The rotor of a servo motor needs a core that carries its magnets. It is a 44 mm stack of sheets; this brief is for the sheet. Sizes in mm, radii from the axis.

- Shaft: an 18 seat with knurled crests 18.12 to 18.18 across. The stack is pressed on and passes 4.8 N m.
- Magnets: ten round the core in each of two rows, 22 long, 8.4 wide and 2.6 high at the crown. Their backs are flat and are glued down. Each weighs 2.9 g.
- Tape: 0.15 thick, wound over the magnets.
- Stator: 34.2 bore with twelve teeth. At least 0.3 of air must remain.
- Speed: up to 6,000 rpm.
- The two rows are turned 3° against each other, with the same sheet in both.
- 1,760,000 sheets a year.

Counting inward from the stator's 17.1 mm radius, 0.35 of air, 0.15 of tape and 2.6 of magnet leave the magnets' backs at 14 mm. The sheet therefore has ten flats at that radius.

It is stamped from 0.5 mm electrical steel, because the passing teeth make the field in the core pulsate and a solid core would heat. The stack takes 88 sheets.

Each flat is a seat 8.44 mm wide between ribs 1 mm high. The ribs place the magnets evenly and back up the glue against sideways pull. A rib is 0.63 mm wide at its root, still more than the sheet's thickness, so it can be punched cleanly.

The bore is a plain 18 mm circle: the shaft's knurl cuts its own grip, at any angle, which lets the second row be turned by 3°. Between bore and seats 5 mm of steel remain for the flux.

CAD program (build123d, mm):

```python
"""Rotor lamination."""

from build123d import *

PLAY = 0.04
SHEET = 0.5
POLES = 10
CORE_BORE = 18
CORE_FLAT_R = 14
MAGNET_W = 8.4
MAGNET_T = 2.6
MAGNET_EDGE = 1

with BuildPart() as sheet:
    with BuildSketch():
        RegularPolygon(CORE_FLAT_R + MAGNET_EDGE, POLES, major_radius=False, rotation=180 / POLES)
        # a seat for each magnet, between two ribs
        with PolarLocations(CORE_FLAT_R, POLES):
            Rectangle(MAGNET_T, MAGNET_W + PLAY, align=(Align.MIN, Align.CENTER), mode=Mode.SUBTRACT)
        Circle(CORE_BORE / 2, mode=Mode.SUBTRACT)
    extrude(amount=SHEET)

result = sheet.part
```
